The shaft turns with an undriven wheel of a rail cart, at 20 rpm either way, under 90 kN; 120 are made a year. Positions count from the wheel's middle. The wheel is 130 mm wide with a 100 mm bore, has no key and goes on from the outboard side. Two spherical roller bearings, bore 90 and width 40, start at 115 mm inboard and 117.5 mm outboard. Each is held by an M90 x 2 lock nut, 16 mm wide. Outboard, a loose sleeve fills the space from wheel to bearing. Inboard, the shaft must fill it and carry a lip seal for 110 mm diameter, whose lip runs 104 mm out, faces the wheel and is pushed on from the bearing's end. The caps leave room to 182 mm either way. Grease inside, scale dust outside.

Bending sets the middle. Between bearing centres 272.5 mm apart, 90 kN gives 6.1 kN m, and a 100 mm seat has 98 cm³: 62 MPa, reversing with every turn. C45 bar, turned, takes that.

The inner corners are worse off, and are rounded for it. At the outboard end of the wheel seat, 3.3 kN m on 90 mm gives 46 MPa, and a sharp corner can raise that threefold, to 140 MPa of the 200 or so that turned C45 bears at this size. A radius of 2 mm keeps the rise there to about 2.4 times, or 110 MPa, and runs out just where the sleeve begins. The two corners beside the collar have 0.8 mm, which clears the 1 mm chamfer in the wheel's bore. Bending gives them 32 MPa at most, and so small a radius raises that about threefold, to just under 100 MPa.

The steps fall from one collar. It is 110 mm in diameter and fills the inboard space, so it locates wheel and bearing and serves as the seal's track. A 25 degree cone from 104 mm at its bearing end opens the lip, which would otherwise fold over on a square edge.

The wheel seat is 0.08 mm over size and holds the wheel by its press fit, without a key. It ends 2 mm inside the wheel's face, and the journals 2 mm inside the bearings, so sleeve and nuts clamp the parts and not the shaft. Run-outs of 87 mm diameter end the threads. Seats are ground between centres to keep them in line. Plain ends would give the centres no hold, so each has a 60 degree centre hole, 13.2 mm across its mouth, with a 6.3 mm pilot that frees the centre's tip.

CAD program (build123d, mm):

```python
"""Idle shaft."""

import math
from build123d import *

BEAM_W = 250
SEAT_T = 25
WHEEL_W = 130
WHEEL_BORE = 100
LEAD = 1
BEARING_D = 90
BEARING_W = 40
BEARING_FLOAT = 5
SEAT_FACE = BEAM_W / 2 + SEAT_T
HOUSING_SHOULDER = 35
LOCATED = SEAT_FACE - HOUSING_SHOULDER  # the inboard bearing lies against its shoulder
FLOATING = LOCATED + BEARING_FLOAT / 2
WHEEL_SEAL = (110, 130, 12)
SEAL_NOSE, SEAL_SLOPE = 104, 25  # a wheel seal's lip faces the wheel and lets spent grease out; it goes on over a cone of this small end and angle
RELIEF_D, RELIEF_W, THREAD_L, UNDERHANG = 87, 5, 18, 2
JOURNAL_D, WHEEL_SEAT_D = BEARING_D + 0.02, WHEEL_BORE + 0.08  # m6 and s6


def half_section(*corners, broken=(), rounded=()):
    """A section in r and z to revolve. broken and rounded: (size, numbers of the corners)."""
    with BuildSketch() as section:
        Polygon(*corners, align=None)
        for finish, sizes in ((chamfer, broken), (fillet, rounded)):
            for size, numbers in sizes:
                finish([section.vertices().sort_by_distance((*corners[n], 0))[0] for n in numbers], size)
    return Plane.XZ * section.sketch


OUTER_RELIEF, INNER_RELIEF = FLOATING + BEARING_W - UNDERHANG, -(LOCATED + BEARING_W - UNDERHANG)
OUTER_END = OUTER_RELIEF + RELIEF_W + THREAD_L
INNER_END = INNER_RELIEF - RELIEF_W - THREAD_L
WHEEL_SEAT_END = WHEEL_W / 2 - UNDERHANG
IDLE_STEPS = [(BEARING_D, INNER_RELIEF), (JOURNAL_D, -LOCATED), (WHEEL_SEAL[0], -WHEEL_W / 2), (WHEEL_SEAT_D, WHEEL_SEAT_END), (JOURNAL_D, OUTER_RELIEF), (BEARING_D, OUTER_END)]
RELIEFS = [(INNER_RELIEF - RELIEF_W, INNER_RELIEF), (OUTER_RELIEF, OUTER_RELIEF + RELIEF_W)]
THREAD_LEAD = 1.5
SEAT_ROOT, COLLAR_ROOT = 2, 0.8  # radii in the inner corners; the first ends where the sleeve begins, the second clears the chamfer in the wheel's bore
ROOTS = [(COLLAR_ROOT, (4, 7)), (SEAT_ROOT, (9,))]  # on both sides of the collar, and at the wheel seat's outboard end
CENTRE_D, PILOT_D, CENTRE_DEEP = 13.2, 6.3, 14  # centre holes for turning and grinding


def stepped(start, steps, rounded=()):
    """The section of a stepped shaft, with a lead-in on each edge that stands more than THREAD_LEAD above its neighbour. rounded: as in half_section."""
    corners, leads = [(0, start)], []
    for (d, end), begin in zip(steps, [start] + [z for _, z in steps]):
        corners += [(d / 2, begin), (d / 2, end)]
    corners.append((0, steps[-1][1]))
    for n in range(1, len(corners) - 1):
        beside = corners[n - 1] if n % 2 else corners[n + 1]
        if corners[n][0] - beside[0] > THREAD_LEAD:
            leads.append(n)
    threads = [n for n in leads if corners[n][0] == BEARING_D / 2]
    return half_section(*corners, broken=[(size, some) for size, some in ((THREAD_LEAD, threads), (LEAD, [n for n in leads if n not in threads])) if some], rounded=rounded)


def seal_cone_length(d):
    return (d - SEAL_NOSE) / 2 / math.tan(math.radians(SEAL_SLOPE))


def seal_cone(end, way):
    """What is turned off a wheel seal's track, which runs up or down from z = end."""
    d = WHEEL_SEAL[0] + 2 * LEAD
    return half_section((SEAL_NOSE / 2, end), (d / 2, end), (d / 2, end + way * seal_cone_length(d)))


def centre_hole(end, way):
    """What is drilled out of the shaft's end, up or down from z = end: a 60 degree cone and its pilot."""
    mouth, pilot = CENTRE_D / 2, PILOT_D / 2
    cone, floor = end + way * (mouth - pilot) / math.tan(math.radians(30)), end + way * CENTRE_DEEP
    return half_section((0, end), (mouth, end), (pilot, cone), (pilot, floor), (0, floor))


start = INNER_END
steps = IDLE_STEPS

with BuildPart() as shaft:
    revolve(stepped(start, steps, ROOTS), axis=Axis.Z)
    revolve(seal_cone(-LOCATED, 1), axis=Axis.Z, mode=Mode.SUBTRACT)
    for low, high in RELIEFS:  # run-outs of the lock nuts' threads
        revolve(half_section((RELIEF_D / 2, low), (BEARING_D, low), (BEARING_D, high), (RELIEF_D / 2, high)), axis=Axis.Z, mode=Mode.SUBTRACT)
    for end, way in ((INNER_END, 1), (OUTER_END, -1)):
        revolve(centre_hole(end, way), axis=Axis.Z, mode=Mode.SUBTRACT)

result = shaft.part
```
